A mower's drive wheel needs an outer cover that is also what holds the tyre's edge. Distances are along the axle from the mower's middle. The rim offers four bosses for 3.9 mm screws on a 117 mm circle, ending at 194 mm, and a ring face at 194.5 mm, from 86.35 to 89.55 mm radius. On that face lies the tyre's rubber lip, 3.4 mm thick and reaching in to 82 mm radius; it must be clamped all round. The tyre's side stands at 201.5 mm and leaves a recess of 88.3 mm radius. A separate snap cap, 100 mm across, gives access to the wheel screw: it sits at 201 mm and needs a 40 mm hole, with its bead gripping 2.45 mm behind the seat. Nothing may stand out beyond 220 mm. The cover is in full sun, scrapes along walls and may take the mower's weight of 146 N when it lies on its side. Make 40,000 a year.

Sun and scratches on a visible face point to ASA, coloured through, in a two-plate mould. The shell is 2.4 mm thick, which also suits the snap cap's bead. Only at the step round the cap does it thin to 1.7 mm, and there it carries little but the cap.

The cover's edge, at 88 mm radius, comes to 197.5 mm. That leaves 3.0 mm for the 3.4 mm lip, a squeeze of 12% all round. Four tubes reach down to the rim's bosses at 194 mm and set this gap, so tightening the screws harder does not crush the rubber. The screw heads sink inside the tubes.

The face domes out to just under 208 mm, so a wall rubs there first and not on the cap. Four scallops shape the face. The gate would leave a stub against the tyre, so the edge has a small flat, 0.7 mm clear of the rubber, and the stub hides below the tyre's side.

CAD program (CadQuery, mm):

```python
"""Wheel cover."""

import math
import cadquery as cq

DRAFT = 0.6
GATE_ROOM = 0.7  # left beside a moulding for the vestige of its gate
CLEAR = 4.3
TYRE_X = (154.5, 201.5)
COVER_R = 88
COVER_SCREW_R = 58.5
COVER_SEAT = 194
CAP_R = 50
CAP_SEAT = 201


def tan(degrees):
    return math.tan(math.radians(degrees))


def polar(radius, degrees):
    return radius * math.cos(math.radians(degrees)), radius * math.sin(math.radians(degrees))


def rect(x0, x1, y0, y1, r=0):
    return [(x0, y0, r), (x1, y0, r), (x1, y1, r), (x0, y1, r)]


def both(half):
    """Points at +x, followed by their mirror images."""
    return [*half, *((-p[0], *p[1:]) for p in reversed(half) if p[0])]


def outline(corners, grow=0.0, z=0.0):
    """A closed wire through corners (x, y, radius), moved outward by grow."""
    points = [cq.Vector(c[0], c[1], z) for c in corners]
    sense = math.copysign(1, sum(a.cross(b).z for a, b in zip(points, points[1:] + points[:1])))
    turns = []
    for k, point in enumerate(points):
        come, go = (point - points[k - 1]).normalized(), (points[(k + 1) % len(points)] - point).normalized()
        out = cq.Vector(come.y + go.y, -come.x - go.x, 0) * (sense / (1 + come.dot(go)))
        corner, convex = point + out * grow, math.copysign(1, come.cross(go).z) * sense
        if len(corners[k]) < 3 or not corners[k][2]:
            turns.append((corner, None, corner))
            continue
        radius = max(corners[k][2] + convex * grow, 0.3)
        reach = radius * math.sqrt(out.dot(out) - 1)
        middle = corner - out.normalized() * (convex * radius * (out.Length - 1))
        turns.append((corner - come * reach, middle, corner + go * reach))
    edges = []
    for (start, middle, end), following in zip(turns, turns[1:] + turns[:1]):
        if middle is not None:
            edges.append(cq.Edge.makeThreePointArc(start, middle, end))
        edges.append(cq.Edge.makeLine(end, following[0]))
    return cq.Wire.assembleEdges(edges)


def prism(corners, z0, z1, draft, grow=0.0):
    """An outline at z0, extruded to z1; it narrows on its way by the draft."""
    foot = outline(corners, grow, z0)
    head = outline(corners, grow - abs(z1 - z0) * tan(draft), z1)
    return cq.Workplane(obj=cq.Solid.makeLoft([foot, head], True))


def turned(profile):
    """A profile of corners (r, z, radius), revolved about z."""
    wire = outline(profile).moved(cq.Plane.named("XZ").location)
    return cq.Workplane("XZ").add(wire).toPending().revolve(360, (0, 0, 0), (0, 1, 0))


def post(d, z0, z1, draft=DRAFT):
    """A round post or hole, d across at z0, that narrows toward z1 by the draft."""
    return turned([(0, z0), (d / 2, z0), (d / 2 - abs(z1 - z0) * tan(draft), z1), (0, z1)])


def four(body, radius, start=0):
    """Four copies of a body, evenly spaced about z."""
    shape = body.val()
    return cq.Workplane("XY").polarArray(radius, start, 360, 4).eachpoint(lambda loc: shape.moved(loc))


def cover_blank(wall):
    edge = TYRE_X[1] - 4
    blank = turned([
        (0, edge - wall), (COVER_R - wall, edge - wall), (COVER_R - 0.1 - wall, 200.5 - wall * 0.8, wall / 2),
        (70 - wall / 5, 208 - wall, 8), (CAP_R + 0.4 + wall / 2, CAP_SEAT + 1.8 - wall, wall / 2),
        (CAP_R + 0.3 + wall / 2, CAP_SEAT - wall), (0, CAP_SEAT - wall),
    ])
    scallop = both([(*polar(78.5, 9)[::-1], 30), (*polar(79, 21)[::-1], 12), (*polar(104, 34)[::-1], 0)])
    return blank.cut(four(prism(scallop, 209 - wall, 200.8 - wall, 38, 6.5 + wall * 0.5), 0, 15))


hollow = cover_blank(2.4).cut(four(post(12.8, 210, COVER_SEAT), COVER_SCREW_R))

cover = (
    cover_blank(0)
    .cut(hollow)
    .cut(post(40, CAP_SEAT, CAP_SEAT - 3))
    # flat for the gate, sunk in the tyre
    .cut(prism(rect(COVER_R + 0.3 - GATE_ROOM, COVER_R + 2, -20, 20), TYRE_X[1] - 4, TYRE_X[1], -2))
    .union(four(post(12.8 - 2 * (210 - TYRE_X[1] + 4) * tan(DRAFT), TYRE_X[1] - 4, COVER_SEAT), COVER_SCREW_R))
    .cut(four(post(8.6, 210, COVER_SEAT + 2.2), COVER_SCREW_R))
    .cut(four(post(CLEAR, COVER_SEAT + 2.2, COVER_SEAT, 0), COVER_SCREW_R))
)

result = cover
```
